The first gear on a small brushed motor, in the gearbox of a classroom robot. It must be quiet and run without grease, because a light barrier sits close by.

Heights are from the motor's front face. The shaft is 2 mm, knurled, and ends at 9.0 mm. An encoder disc on the same shaft takes up everything to 5.1 mm. The mating gear is nylon: 38 teeth, module 0.4, 20° pressure angle, profile shift −0.15, its axis 10.6 mm away. Its teeth lie between 6.0 and 8.0 mm and float 0.2 mm toward the motor and up to 0.4 mm away from it. The stage must reduce by about 2.5.

The motor turns at 13,900 rpm free. With the robot's track held still it gives up to 16 mN m for about a second. Two go in each robot, so 100,000 a year.

Fifteen teeth give 38/15 = 2.53 and fit the 10.6 mm centres. So few teeth would be undercut, and a profile shift of +0.15 eases that while it balances the mate's −0.15.

Acetal runs dry against nylon and quietly, so I mould the pinion in it. At stall the tooth force is 16 / 3 = 5.3 N. On 2 mm of width, with a form factor of 0.3, that is about 22 MPa at the root, well within acetal's strength.

The pinion is 2.9 mm wide and sits from 5.3 to 8.2 mm. It covers the mating teeth, but for 0.2 mm at the far end of their float, and keeps 0.2 mm from the disc.

The bore is 1.94 mm, a press fit on the knurled 2 mm shaft, so no key or flat is needed. Between bore and tooth roots 1.6 mm of wall remains, enough to hold the press fit and to take the pin gate on the free end.

The model, in CadQuery:

```python
"""Motor pinion.

z = 0 is the end next to the encoder disc, 5.3 mm from the motor's front face, and z points away from the motor.
PINION_Z gives the free end and the disc end from the gearbox's mounting face, which lies 21 mm in front of the motor's front face.
"""

import math
import cadquery as cq

FAST_MODULE = 0.4
FAST_PINION = 15
FAST_SHIFT = 0.15
BACKLASH = 0.1
PINION_Z = (-12.8, -15.7)
ROTOR_D = 2


def gear_section(module, teeth, shift):
    """Involute teeth of 20 degrees, one of them centred on +x."""
    pressure, pitch_r = math.radians(20), module * teeth / 2
    base, root, tip = pitch_r * math.cos(pressure), pitch_r + module * (shift - 1.25), pitch_r + module * (shift + 1)
    involute = lambda a: math.tan(a) - a
    half = lambda r: (module * (math.pi / 2 + 2 * shift * math.tan(pressure)) - BACKLASH / 2) / (2 * pitch_r) + involute(pressure) - involute(math.acos(min(base / r, 1)))
    at = lambda r, a: (r * math.cos(a), r * math.sin(a))
    foot, step = root + 0.2 * module, 2 * math.pi / teeth  # the root is rounded within the tip clearance
    start = max(base, foot)
    middle = (start + tip) / 2
    section = cq.Workplane("XY").moveTo(*at(foot, -half(start)))
    for k in range(teeth):
        a = k * step
        if start > foot:
            section = section.lineTo(*at(start, a - half(start)))
        section = (
            section.threePointArc(at(middle, a - half(middle)), at(tip, a - half(tip)))
            .threePointArc(at(tip, a), at(tip, a + half(tip)))
            .threePointArc(at(middle, a + half(middle)), at(start, a + half(start)))
        )
        if start > foot:
            section = section.lineTo(*at(foot, a + half(start)))
        section = section.threePointArc(at(root, a + step / 2), at(foot, a + step - half(start)))
    return section.close()


width = PINION_Z[0] - PINION_Z[1]
bore = cq.Workplane("XY").circle(ROTOR_D / 2 - 0.03).extrude(width)

result = gear_section(FAST_MODULE, FAST_PINION, FAST_SHIFT).extrude(width).cut(bore)
```
